Two of these per robot, 80 a year, join a boom to its elbow pivot, one on each side of the boom.

Take the pivot's axis as zero. The pivot is a 40 mm aluminium tube. The boom is a 50 mm square tube of 6061 with 5 mm corner radii; its axis runs 100 mm above the pivot, and it ends 55 mm forward of it. Behind that end is a block 70 mm wide, whose underside is 76 mm up; stay below it. A 16 mm actuator pin crosses at 173 mm forward and 49 mm up, and passes through both pieces. The actuator stands to the left of the boom, between two 8 mm levers that are welded to the pivot tube too and carry the same pin. The joint is permanent. The actuator can put 1,350 N m into the boom at stall; assume that one piece may take it all. Outdoor use.

Tube and boom are both aluminium and the joint is permanent, so this is a welded plate: 8 mm 6061-T6, cut by laser and painted with the boom.

A 40.3 mm hole slips over the pivot tube for a weld all round. The upper edge lies 112 mm up, on the flat of the boom's side and below its corner radius, so it can take a fillet weld. The plate meets the boom from 60 to 195 mm forward, a 135 mm length. Behind that it drops to 72 mm, and passes under the wide end block with 4 mm to spare.

Just below the boom the plate is about 140 mm wide. One plate alone then sees 1,350,000 / (8 × 140² / 6) = 52 MPa, low enough for metal softened by welding. But what the levers send through the tube crosses the neck between tube and boom, from the inner corner of the step to the lower edge. A lower edge drawn close under tube and pin would leave a neck of only 79 mm, and the whole moment would give 1,350,000 / (8 × 79² / 6) = 162 MPa there, while welded 6061 yields at about 110 MPa. So the lower edge lies 41 mm further from the boom, which makes the neck 120 mm and the stress 1,350,000 / (8 × 120² / 6) = 70 MPa. The 16 mm pin hole is reamed in line through both plates and both levers after welding, as the heat pulls them out of line. The laser cuts it at 15 mm, as the program draws it, because a hole cut at 16 mm would leave no metal for the reamer. The levers' designer is asked to have their pin holes cut at 15 mm too.

The part in build123d (millimetres):

```python
"""Cradle plate."""

from build123d import *

BOSS_D = 40
EYE_PIN_D = 16
REAMING = 1  # left in the pin hole by the laser, and reamed out after welding
CHEEK_T = 8
ELBOW_EYE = (-173, 49)
CRADLE = [(-211, -1, 18), (-10, -72, 30), (42, 14, 28), (-18, 72, 12), (-60, 72, 3), (-60, 112, 8), (-195, 112, 8)]  # the lower edge leaves a neck of 120
WAYS = {"+X": (1, 0, 0), "-X": (-1, 0, 0), "+Y": (0, 1, 0), "-Y": (0, -1, 0), "+Z": (0, 0, 1), "-Z": (0, 0, -1)}
DOWN = (Align.CENTER, Align.CENTER, Align.MAX)


def spot(way, level, at=(0, 0)):
    """A place on the face that looks along way, at that level; at holds the other two coordinates in x, y, z order."""
    k = "XYZ".index(way[1])
    origin = [*at[:k], level, *at[k:]]
    return Location(Plane(tuple(origin), x_dir=(0, 1, 0) if way[1] == "X" else (1, 0, 0), z_dir=WAYS[way]))


def spots(way, level, points):
    return [spot(way, level, p) for p in points]


def outline(corners):
    """A face through corners (x, y) or (x, y, radius)."""
    if sum(a[0] * b[1] - a[1] * b[0] for a, b in zip(corners, [*corners[1:], corners[0]])) < 0:
        corners = corners[::-1]
    with BuildSketch() as sketch:
        Polygon(*[c[:2] for c in corners], align=None)
        for x, y, r in (c for c in corners if len(c) == 3):
            fillet(sketch.vertices().sort_by_distance((x, y, 0))[0], r)
    return sketch.sketch


def drill(places, d, depth):
    with Locations(*places):
        Cylinder(d / 2, depth, align=DOWN, mode=Mode.SUBTRACT)


def side_plate(shape, t, *holes):
    """A flat piece about y = 0, with through holes (diameter, points)."""
    with BuildPart() as plate:
        extrude(Plane.XZ * shape, t / 2, both=True)
        for d, points in holes:
            drill(spots("+Y", t / 2, points), d, t)
    return plate.part


result = side_plate(outline(CRADLE), CHEEK_T, (BOSS_D + 0.3, [(0, 0)]), (EYE_PIN_D - REAMING, [ELBOW_EYE]))
```
